We need a cap for the right side of a bench laboratory mixer's housing. It meets the housing's skin, 1.5 mm mild steel, edge to edge all round, and the joint must disappear under the paint.

Take x = 0 at the skin's edge, x outwards, y to the rear, z up from the base plate's top face. The skin's outside corners, as (y, z) in mm, are (95, 0), (95, 90), (−93, 90), (−139.9, 34.1) and (−111.3, 0), each rounded to 5 mm. Underneath, the skin is open from y = −84 to 78. The base plate lies below z = 0 and ends at x = 1.

The cap carries no part of the drive, but hands hold the instrument here and wipe it with 70% ethanol, so it must have no sharp edge. Yearly need: 1,000.

A flat plate would put the weld right on the outer corner, where hands touch it and dressing would leave an edge. I make the cap a shallow pan instead, blanked and pressed from DC01 steel. The steel and its 1.5 mm thickness match the skin, so the two edges butt evenly and weld alike.

The pan is 7 mm deep. Its outer edge is rounded to 4.5 mm, which leaves 2.5 mm of straight rim before the seam. The weld therefore lies on a surface that runs on into the skin and can be ground flush before painting. Inside, the round has a 3 mm radius, twice the sheet thickness, which this soft steel can be pressed to.

The rim follows the five-cornered profile all the way round, with the same 5 mm corners. It also runs across the open stretch underneath, where it stiffens the cap's lower edge between the skin's two flanges.

The part in CadQuery (millimetres):

```python
"""Right end. Here z = 0 is the underside of the feet, 24 mm below the base plate's top face; x and y are the brief's."""

from math import cos, radians, sin, tan
import cadquery as cq

FOOT_H = 14
BASE_T = 10
BASE_TOP = FOOT_H + BASE_T
CASE_H = 90
CASE_T = 1.5
CASE_R = 5
CASE_BACK, CASE_BROW, SLOPE, SLOPE_L = 95, -93, 50, 73  # y of the rear wall and of the sloping front's top edge
END_DEPTH, END_R = 7, 4.5  # the seam lies under the paint
CASE_TOP = BASE_TOP + CASE_H
NOSE = (CASE_BROW - SLOPE_L * cos(radians(SLOPE)), CASE_TOP - SLOPE_L * sin(radians(SLOPE)))
CHIN = (NOSE[0] + (NOSE[1] - BASE_TOP) / tan(radians(SLOPE)), BASE_TOP)
CASE_CORNERS = [(CASE_BACK, BASE_TOP), (CASE_BACK, CASE_TOP), (CASE_BROW, CASE_TOP), NOSE, CHIN]


def case_section(inset=0):
    """The housing as seen from its end, inset from the outside."""
    section = cq.Workplane("YZ").polyline(CASE_CORNERS).close()
    if inset:
        section = section.offset2D(-inset)
    return section


def end_form(inset=0):
    """The solid form of the right end, inset from its outside; the rim stands on x = 0."""
    return (
        case_section(inset)
        .extrude(END_DEPTH - inset)
        .edges("|X")
        .fillet(CASE_R - inset)
        .faces(">X")
        .edges()
        .fillet(END_R - inset)
    )


result = end_form().cut(end_form(CASE_T))
```
